The steering unit of a driving simulator needs one support that leaves the driver's legs free. Zero is the top of a foot plate on the frame's centreline, beyond the pedals; the support is welded to it. The wheel's mounting plate, also welded on, has its underside 491 mm up and 505 mm back toward the driver. The released pedals, some 240 mm behind the foot, reach 190 mm up, and shoes and shins need room above and behind them.

The driver may pull the wheel backward with 500 N, 608 mm above the foot. The steering unit and its plate weigh about 8 kg. Three cable clips with M4 screws go on the left side. Stress limit: 60% of the material's yield strength. Production is 200 a year.

A straight strut from foot to wheel would cut through the space for shins and shoes. I bend one tube instead: up to 323 mm, back over the feet, then up again to the wheel's plate. Its level run has its underside 298 mm above the foot, 108 mm over the pedals.

The foot is the weakest place. The pull gives 500 N x 0.608 m = 304 N m, and the unit's weight adds about 45. In 50 x 3 mild steel tube, with a section modulus of 4,910 mm³, that makes 71 MPa. A 2 mm wall would also hold, at about 100 MPa, but it would flex 40% more, and the driver feels that at the wheel. The 3 mm wall also takes M4 threads, so the clips need no nuts.

Both bends have a 90 mm radius on the tube's axis, for one bending tool. The three threaded holes are in the tube's side, where fore-and-aft bending stresses it least.

The part in CadQuery (millimetres):

```python
"""Wheel column, drawn where it stands in the simulator's frame: x to the right, y forward, z up. The brief's zero, the top of the foot plate, is at x = 0, y = 1245, z = 207."""

import cadquery as cq

TUBE_D = 50
PLATE_T = 5
TUBE_R = TUBE_D / 2
HOOP_Z = 166
HOOP_R = 90
COLUMN_Y, COLUMN_Z = 1245, 530  # the wheel column stands beyond the pedals and comes back over the driver's feet
COLUMN_WALL = 3
CLIP_THREAD = 4
PAD_T = 8
PAD_TOP = HOOP_Z + TUBE_R + PAD_T
DECK_Z = 703
COLUMN_TOP_Y = 740

COLUMN_FOOT_Z = PAD_TOP + PAD_T
COLUMN_PATH = (
    cq.Workplane("YZ")
    .moveTo(COLUMN_Y, COLUMN_FOOT_Z)
    .lineTo(COLUMN_Y, COLUMN_Z - HOOP_R)
    .tangentArcPoint((COLUMN_Y - HOOP_R, COLUMN_Z), relative=False)
    .lineTo(COLUMN_TOP_Y + HOOP_R, COLUMN_Z)
    .tangentArcPoint((COLUMN_TOP_Y, COLUMN_Z + HOOP_R), relative=False)
    .lineTo(COLUMN_TOP_Y, DECK_Z - PLATE_T)
    .wire()
)
COLUMN_CLIP_RUNS = (120, 470, 590)
COLUMN_LENGTH = COLUMN_PATH.val().Length()
COLUMN_HOLES = [(p.y, p.z) for p in (COLUMN_PATH.val().positionAt(run / COLUMN_LENGTH) for run in COLUMN_CLIP_RUNS)]

column = (
    cq.Workplane("XY", origin=(0, COLUMN_Y, COLUMN_FOOT_Z))
    .circle(TUBE_R)
    .circle(TUBE_R - COLUMN_WALL)
    .sweep(COLUMN_PATH)
)
clip_holes = (
    cq.Workplane("YZ", origin=(-TUBE_R, 0, 0))
    .pushPoints(COLUMN_HOLES)
    .circle(CLIP_THREAD / 2)
    .extrude(TUBE_R)
)

result = column.cut(clip_holes)
```
